- Job: base of an upright that carries the outer bearing of a mower's track sprocket.
- Datum: the middle one of three M6 threads in the frame pad below; sizes are along the track, then outboard.
- Pad: threads at -84, 0 and +84 mm. It is 196 mm long and runs from 30 mm inboard to 15 mm outboard.
- Upright: 6 mm steel plate standing 4 to 10 mm outboard. Its two legs meet the foot from 35 to 70 mm on either side of the datum.
- The sprocket decides where the upright stands. The foot must follow it by at least 1 mm in any level direction, and then never creep. The gap below is packed.
- Load: 1,300 N along the track, 122 mm above the foot.
- Mud, water, shock. 1,000 a year.

The foot has to float during fitting and then stay put, so I separate the two jobs. Three 9 mm holes let the M6 bolts move 1.5 mm each way. Two 5 mm holes, 52 mm either side of the middle and 5 mm inboard, are finished by drilling through into the pad and take spring pins.

The plate is laser-cut S235, 196 × 26 × 5 mm, and welds to the upright. It reaches 4 mm outboard of the upright for the weld and 12 mm inboard of the bolts. The bolts sit between and beyond the legs, where a socket reaches them.

The load acts 127 mm above the foot's underside and tips it with 1,300 × 0.127 = 165 N m. Over the 182 mm from one end bolt to the far edge, that is about 910 N on the bolt, well below an M6 bolt's preload.

The part in CadQuery (millimetres):

```python
"""Arch foot."""

import cadquery as cq

SIDES = (-1, 1)  # left, right
FOOT_L = 190
FOOT_T = 5
FOOT_Y = (436, 462)
FOOT_BOLT_Y = 448
FOOT_BOLT_X = (-84, 0, 84)
FOOT_HOLE = 9
ARCH_DOWEL = (5, 12)
ARCH_DOWELS = [(s * 52, -5) for s in SIDES]
across = FOOT_Y
thickness = FOOT_T
hole = FOOT_HOLE
dowel = ARCH_DOWEL[0]

result = (
    cq.Workplane("XY")
    .center(0, sum(across) / 2 - FOOT_BOLT_Y)
    .rect(FOOT_L + 6, across[1] - across[0])
    .extrude(thickness)
    .edges("|Z")
    .fillet(3)
    .faces(">Z")
    .workplane(origin=(0, 0, thickness))
    .pushPoints([(x, 0) for x in FOOT_BOLT_X])
    .hole(hole)
    .faces(">Z")
    .workplane(origin=(0, 0, thickness))
    .pushPoints(ARCH_DOWELS)
    .hole(dowel)
)
```
